A drone's propeller has two blades that fold on pivot screws. This piece lies on top and ties the upper ends of the screws together.

1. The pivot screws have 7.98 mm shoulders, 21 mm either side of the shaft's axis, and 12 mm heads.
2. Under each head, 2 mm of shoulder is left above a wave spring of 8.4 x 14 mm. The spring presses up with about 36 N and needs a full seat.
3. Each blade pulls outward with up to 1 kN, about half of it at the screw's upper end.
4. Four M3 screws with 5.5 mm heads stand lower down, at 11 mm radius and 45 degrees to the line of the pivots. They must go in and out with this piece in place.
5. It turns at 4,800 rpm, so it must be balanced, and it works outdoors.
6. 24,000 are needed a year.

A flat strap does this job, so I pierce and blank it from 2 mm 6061-T6 sheet, which fills the space under the heads. Anodising protects it.

Each end is a 16 mm eye, which seats the whole 14 mm spring. Its 8.2 mm hole slips over the shoulder, so the strap starts to share the pull once the screws lean by about 0.1 mm.

The middle is waisted to 9 mm. The M3 heads begin 5.0 mm from the centre line and the strap ends at 4.5 mm, so they pass with 0.5 mm to spare. Radii of 4 mm lead from waist to eyes.

Three 2.8 mm holes lie along the waist. The smallest section is there: (9 - 2.8) x 2 = 12.4 mm². With 500 N it sees 40 MPa, and even the full 1 kN gives only 81 MPa. The outline is symmetrical about the shaft, so the strap balances itself.

The model, in build123d:

```python
"""Hub cap."""

from build123d import *

BLADE_PIVOT = 21
HUB_CAP_T = 2
HUB_CAP_EYE = 16
HUB_CAP_WAIST = 9
BLADE_PIN_D = 8
CUT = Mode.SUBTRACT


def discs(d, places=((0, 0),)):
    with BuildSketch() as sketch:
        with Locations(*places):
            Circle(d / 2)
    return sketch.sketch


pivots = [(-BLADE_PIVOT, 0), (BLADE_PIVOT, 0)]
with BuildPart() as part:
    with BuildSketch() as sketch:
        Rectangle(2 * BLADE_PIVOT, HUB_CAP_WAIST)
        add(discs(HUB_CAP_EYE, pivots))
        fillet([v for v in sketch.vertices() if 1 < abs(v.Y)], 4)
        add([discs(BLADE_PIN_D + 0.2, pivots), discs(2.8, [(-9, 0), (0, 0), (9, 0)])], mode=CUT)
    extrude(amount=HUB_CAP_T)

result = part.part
```
